- Lower nose shell of a 200 kg unmanned helicopter. It closes the nose and lets cooling air out underneath.
- Datum: x sideways from the centre, y aft of the mast, z above ground.
- The upper shell meets it on a plane at z 712 at the mast, rising aft at 6.3°. The belly shell meets it 650 ahead of the mast along that plane. Gaps 0.5.
- Outer lines, as half width/z at seam, lower chine and belly edge, then keel z:
  - y −1046: 201/597, 196/551, 170/532, 525
  - y −900: 247/613, 239/569, 210/529, 497
  - y −750: 279/629, 271/600, 231/517, 446
  - y −620: 299/644, 293/624, 242/498, 400
- Blunt nose at y −1182. At the seam the upper shell is 165 half wide at y −1135 and 133 at the nose.
- M5 bosses each side: 950 and 668 ahead along the plane, 16 and 50 below it.
- Air outlet: at least 0.045 m².
- Rain, salt, sun. Ten a year.

Ten shells a year justify a forming plug but not an injection mould, so I draw the chin from ASA sheet, which stands sunlight, and paint it. The wall is 2.6 mm.

The shell must lift off its plug. Its sides therefore open outward all the way to the seam, by at least 4.5° in cross-section, and the blunt nose leans back toward the keel. The slight ridge along the keel isn't needed for this: it comes from the tail boom, which shares these lines and is formed in side halves. The creases are rounded so that the sheet doesn't thin sharply there.

The air leaves through ten routed slots, 220 by 24 mm with round ends. Together they give 0.052 m². At 36 mm pitch, 12 mm of skin stays between them, which keeps the underside in one piece.

Each edge is trimmed 0.25 mm short, half of the gap to its neighbour. Four 5.5 mm holes, drilled square to the skin, take the M5 screws, so their heads lie flat.

CAD program (CadQuery, mm):

```python
"""Chin, upside down on its rim: the origin lies in the seam plane at the mast, y runs aft along that plane and z down from it."""

import math
import cadquery as cq


def sind(a):
    return math.sin(math.radians(a))


def cosd(a):
    return math.cos(math.radians(a))


def tand(a):
    return math.tan(math.radians(a))


X, Y, Z = cq.Vector(1, 0, 0), cq.Vector(0, 1, 0), cq.Vector(0, 0, 1)
CLEAR = {5: 5.5}

SKIN = [
    (-1176, 616, 114, 612, 140, 598, 139, 556, 118, 545, 542),
    (-1135, 644, 128, 638, 162, 617, 161, 551, 136, 538, 534),
    (-1046, 683, 152, 676, 195, 661, 196, 551, 170, 532, 525),
    (-900, 753, 168, 744, 238, 722, 239, 569, 210, 529, 497),
    (-750, 824, 176, 813, 268, 769, 271, 600, 231, 517, 446),
    (-620, 884, 174, 868, 287, 799, 293, 624, 242, 498, 400),
    (-450, 947, 156, 920, 305, 831, 315, 646, 250, 464, 354),
    (-250, 1001, 144, 957, 318, 859, 330, 667, 254, 422, 329),
    (0, 1034, 140, 984, 322, 871, 334, 686, 251, 378, 324),
    (250, 1029, 136, 990, 311, 861, 320, 684, 240, 358, 324),
    (480, 994, 120, 968, 280, 832, 282, 666, 218, 350, 326),
    (680, 942, 100, 921, 233, 798, 231, 642, 188, 352, 332),
    (900, 862, 78, 845, 169, 726, 169, 610, 141, 374, 356),
]
SKIN_T = 2.6  # wall of the shells
SHUT_LINE = 0.5
END_L, END_IN, END_OUT = 14, 6, 6  # the blunt nose: length of the rounding, how far it draws in, and ends past the table
NOSE_Y = SKIN[0][0] - END_OUT
CREASE = (14, 24)  # how far the creases are rounded off: lower chine and belly edge
DRAFT, RIDGE, NOSE_RAKE = 4.5, 1.5, 10  # the formed shells leave their tools
SEAM_Z, SEAM_SLOPE = 712, 6.3  # the seam under the mast, and its rise aft in degrees
RIM = cq.Plane((0, 0, SEAM_Z), xDir=(-1, 0, 0), normal=(0, sind(SEAM_SLOPE), -cosd(SEAM_SLOPE)))
CHIN_END, TAIL_START = -650, 560  # joints of the shells along the seam


def seam_z(y):
    return SEAM_Z + y * tand(SEAM_SLOPE)


def skin_row(y):
    """The row at y, on smooth curves through the table that never overshoot it."""
    k = max(sum(r[0] <= y for r in SKIN) - 1, 0)

    def rate(i, c):
        spans = [(SKIN[j + 1][0] - SKIN[j][0], SKIN[j + 1][c] - SKIN[j][c]) for j in (i - 1, i) if 0 <= j < len(SKIN) - 1]
        (g, p), (h, q) = [(run, rise / run) for run, rise in (spans[0], spans[-1])]
        return 3 * (g + h) / ((g + 2 * h) / p + (2 * g + h) / q) if p * q > 0 else 0

    h = SKIN[k + 1][0] - SKIN[k][0]
    t = (y - SKIN[k][0]) / h
    return [
        (1 + 2 * t) * (1 - t) ** 2 * SKIN[k][c]
        + t * (1 - t) ** 2 * h * rate(k, c)
        + t * t * (3 - 2 * t) * SKIN[k + 1][c]
        + t * t * (t - 1) * h * rate(k + 1, c)
        for c in range(1, 11)
    ]


def skin_poles(y):
    """The port half of a section from just above the seam to the keel: a pole of the upper side, then the ends and poles of five arcs."""
    _, _, _, *wz, keel = skin_row(y)
    b, c, d = [cq.Vector(wz[k], y, wz[k + 1]) for k in (0, 2, 4)]
    aft = min(max((y - TAIL_START - 40) / 400, 0), 1)  # behind the joint the seam fades into the side
    aft = aft * aft * (3 - 2 * aft)
    level = (1 - aft) * seam_z(min(y, TAIL_START + 40)) + aft * (b.z + c.z) / 2
    if y > TAIL_START + 40:
        level -= (1 - aft) * max(skin_row(TAIL_START + 40)[4] - b.z, 0)
    lean = tand(DRAFT) * (1 - 0.7 * aft)
    s = cq.Vector(math.log(math.exp(b.x + lean * (b.z - level)) + math.exp(c.x + lean * (level - c.z))), y, level)

    def swell(p, q, by):
        return (p + q) / 2 + cq.Vector(p.z - q.z, 0, q.x - p.x) * by

    def crease(before, at, after, reach):
        ends = [at + (p - at).normalized() * (reach * math.tanh(0.7 * (p - at).Length / reach)) for p in (before, after)]
        return [ends[0], at, ends[1], after]

    belly = cq.Vector(0.68 * d.x, y, keel + 0.68 * d.x * tand(RIDGE))
    upper, lower, bilge = (b + s * 3) / 4, (c + s * 3) / 4, swell(c, d, 0.025)
    return [upper, s, lower, *crease(lower, c, bilge, CREASE[0]), *crease(bilge, d, belly, CREASE[1]), cq.Vector(0, y, keel)]


def skin_section(y, wall):
    """A closed section, drawn in by the wall square to the surface, that ends just past the seam."""
    poles, fore, aft = skin_poles(y), skin_poles(y - 1), skin_poles(y + 1)
    out = [cq.Vector(p.z - q.z, 0, q.x - p.x).normalized() for p, q in zip(poles, poles[1:])]
    end, steep = [max(1 - (y - NOSE_Y - ahead) / END_L, 0) for ahead in (0, 0.7 * wall)]
    slopes = [
        abs((aft[k] - fore[k] + aft[k + 1] - fore[k + 1]).dot(n)) / 4 + 3 * END_IN / END_L * steep**2
        for k, n in enumerate(out)
    ]
    deep = [END_IN * end**3 + wall * math.hypot(1, slope) for slope in slopes]
    port = [
        p - (m + n) * ((g + h) / 2 / (1 + m.dot(n)))
        for p, m, n, g, h in zip(poles[1:], out, out[1:], deep, deep[1:])
    ]
    port.append(poles[-1] + Z * deep[-1])
    port[0] += (port[0] - port[1]).normalized() * (3 + wall)
    rake = tand(NOSE_RAKE) * math.exp((NOSE_Y - y) / 60)
    port = [p + Y * (rake * (seam_z(y) - p.z)) for p in port[::-1]]
    starboard = [cq.Vector(-p.x, p.y, p.z) for p in port[::-1]]
    arcs = [[cq.Edge.makeBezier(half[k:k + 3]) for k in range(0, len(half) - 1, 2)] for half in (port, starboard)]
    return cq.Wire.assembleEdges(arcs[0] + [cq.Edge.makeLine(port[-1], starboard[0])] + arcs[1])


def stations(first, last, step):
    count = round((last - first) / step)
    return [first + (last - first) * k / count for k in range(count + 1)]


END_STATIONS = (0, 2.5, 5.5, 9, 14, 21, 31, 45, 64, 90, 126, 174)


def fore_body(wall=0):
    """The fuselage ahead of the tail joint and below the seam, laid on its rim."""
    ys = [NOSE_Y + wall + d for d in END_STATIONS] + stations(NOSE_Y + 230, TAIL_START + 60, 70)
    ys[-1] += wall
    return cq.Solid.makeLoft([skin_section(y, wall) for y in ys]).moved(cq.Location(RIM).inverse)


OUTLETS, OUTLET = range(-1008, -680, 36), (220, 24)  # the cooling air leaves underneath
SHELL_SCREW_PAIR = 18
SHELL_SCREWS = [(-950, 16), (CHIN_END - SHELL_SCREW_PAIR, 50)]  # place along the seam, and how far under it


def skin_spot(body, start, way):
    """The point where a ray from inside leaves the skin, and the normal there."""
    inside = cq.Edge.makeLine(start, start + way * 500).intersect(body)
    point = max((v.Center() for v in inside.Vertices()), key=lambda p: p.dot(way))
    vertex = cq.Vertex.makeVertex(*point.toTuple())
    face = min(body.Faces(), key=lambda f: f.distance(vertex))
    normal = face.normalAt(point)
    return point, normal if normal.dot(way) > 0 else normal * -1


body = fore_body()
chin = cq.Workplane(obj=body).cut(cq.Workplane(obj=fore_body(SKIN_T)))

# trimmed to the shut lines at the seam and at the belly
chin = chin.intersect(
    cq.Workplane("XY", origin=(0, CHIN_END - SHUT_LINE / 2 - 650, SHUT_LINE / 2))
    .box(800, 650, 600, centered=(True, False, False))
)

# What the router cuts out of the shell, seen square to the seam
outlets = (
    cq.Workplane("XY", origin=(0, 0, 20))
    .pushPoints([(0, RIM.toLocalCoords(cq.Vector(0, y, 500)).y) for y in OUTLETS])
    .slot2D(*OUTLET)
    .extrude(600)
)
chin = chin.cut(outlets)

# The screw holes, square to the skin
for v, under in SHELL_SCREWS:
    for hand in (1, -1):
        point, normal = skin_spot(body, cq.Vector(0, v, under), X * hand)
        hole = cq.Solid.makeCylinder(CLEAR[5] / 2, 10, point - normal * 6, normal)
        chin = chin.cut(cq.Workplane(obj=hole))

result = chin
```
